Two pins locate a tool plate on a robot's coupling half. A round one fixes the position; this one, 85.9 mm away, must stop rotation only.

- It enters an 8 mm hardened bush in the robot half, up to 10 mm deep from the coupling face.
- It sits in a 17.5 mm aluminium plate, in a 10 H6 seat 11.5 mm deep from that face, and must stay tight at 80 °C. An 8 mm hole runs on through the seat's floor, so that a worn pin can be driven out.
- Side load is 1,025 N, square to the line between the pins.
- The spacing of the plate's pins can be 0.026 mm out.
- 5 million couplings, and 300 pieces a year.

Turning must be stopped square to the line between the pins, while spacing errors run along it. So the nose keeps two lands square to that line, and four flats clear the rest. With lands 0.7 mm wide in an 8 mm bush, the pin slips about 8 / 0.7 = 11 times as far along the line as a full round would. Even the tightest nose then slips 0.027 mm, just more than the spacing can be out, so 0.7 mm is the most that the lands may measure after grinding. With lands 2.6 mm wide it would slip only 0.008 mm, 0.018 mm too little, and the worst spacing would bind. The narrow lands carry 1,025 / (0.7 × 3.9) = 375 MPa, which hardened 100Cr6 still bears.

I turn the blank, mill the flats, then harden and grind. The nose is ground to 7.986–7.995 mm and stands 9 mm out, half of it a 15° taper to find the bush. A relief at its root lets the grinding wheel run out.

The shank is 10.03 mm. At its loosest it is 0.013 mm tight; warm aluminium takes back 0.007 mm at 80 °C. It stops on the seat's floor.

The part in OpenSCAD (millimetres):

```openscad
// Diamond pin: z = 0 is the coupling face, and the nose points to -z.

$fn = 96;
eps = 0.01;

BODY_T = 17.5;
PIN_END_DEPTH = 6;
PIN_SEAT_D = 10;
PIN_END_Z = BODY_T - PIN_END_DEPTH;  // H6 from the coupling face; the pin stops on its floor
PIN_SHANK_D = PIN_SEAT_D + 0.03;  // ground h5: a press fit that stays tight in the warm aluminium
PIN_SHANK_Z = 0.3;  // the shank lies below the face
PIN_SHANK_LEAD = 0.8;
PIN_TAPER_ANGLE = 15;
PIN_NOSE_D = 7.99;
PIN_OUT = 9;
PIN_TAPER = 4.5;
PIN_TIP_R = 1;
PIN_RELIEF_R = 0.5;  // run-out for the grinding wheel
PIN_RELIEF_DEPTH = 0.2;
DIAMOND_LAND = 0.7;  // lands at their widest, as ground: the tightest nose slips further than the spacing can be out
DIAMOND_ANGLE = 30;
DIAMOND_ROOT = -0.4;

PIN_TIP_D = PIN_NOSE_D - 2 * PIN_TAPER * tan(PIN_TAPER_ANGLE);
PIN_END_D = PIN_SHANK_D - 2 * PIN_SHANK_LEAD * tan(PIN_TAPER_ANGLE);

// Points along an arc, both ends included
function arc(x, y, r, start, end, steps = 24) =
    [for (i = [0:steps]) let (a = start + (end - start) * i / steps) [x + r * cos(a), y + r * sin(a)]];

// The rhombus that the diamond pin's four flats lie on; the lands are left along x.
module diamond() {
    short = DIAMOND_LAND / 2 + sqrt(pow(PIN_NOSE_D, 2) - pow(DIAMOND_LAND, 2)) / 2 * tan(DIAMOND_ANGLE);
    long = short / tan(DIAMOND_ANGLE);
    polygon([[long, 0], [0, short], [-long, 0], [0, -short]]);
}

module round_pin() {
    nose = PIN_NOSE_D / 2;
    shank = PIN_SHANK_D / 2;
    tip_x = PIN_TIP_D / 2 - PIN_TIP_R * tan((90 - PIN_TAPER_ANGLE) / 2);
    relief_angle = acos((PIN_RELIEF_R - PIN_RELIEF_DEPTH) / PIN_RELIEF_R);

    rotate_extrude()
        polygon(concat(
            [[0, -PIN_OUT]],
            arc(tip_x, PIN_TIP_R - PIN_OUT, PIN_TIP_R, -90, -PIN_TAPER_ANGLE),
            [[nose, PIN_TAPER - PIN_OUT]],
            // A relief at the root of the nose
            arc(nose - PIN_RELIEF_DEPTH + PIN_RELIEF_R, PIN_SHANK_Z - PIN_RELIEF_R, PIN_RELIEF_R,
                180 + relief_angle, 180 - relief_angle),
            [
                [nose, PIN_SHANK_Z],
                [shank, PIN_SHANK_Z],
                [shank, PIN_END_Z - PIN_SHANK_LEAD],
                [PIN_END_D / 2, PIN_END_Z],
                [0, PIN_END_Z],
            ]
        ));
}

difference() {
    round_pin();
    translate([0, 0, -PIN_OUT - eps])
        linear_extrude(PIN_OUT + DIAMOND_ROOT + eps)
            difference() {
                circle(PIN_SEAT_D);
                diamond();
            }
}
```
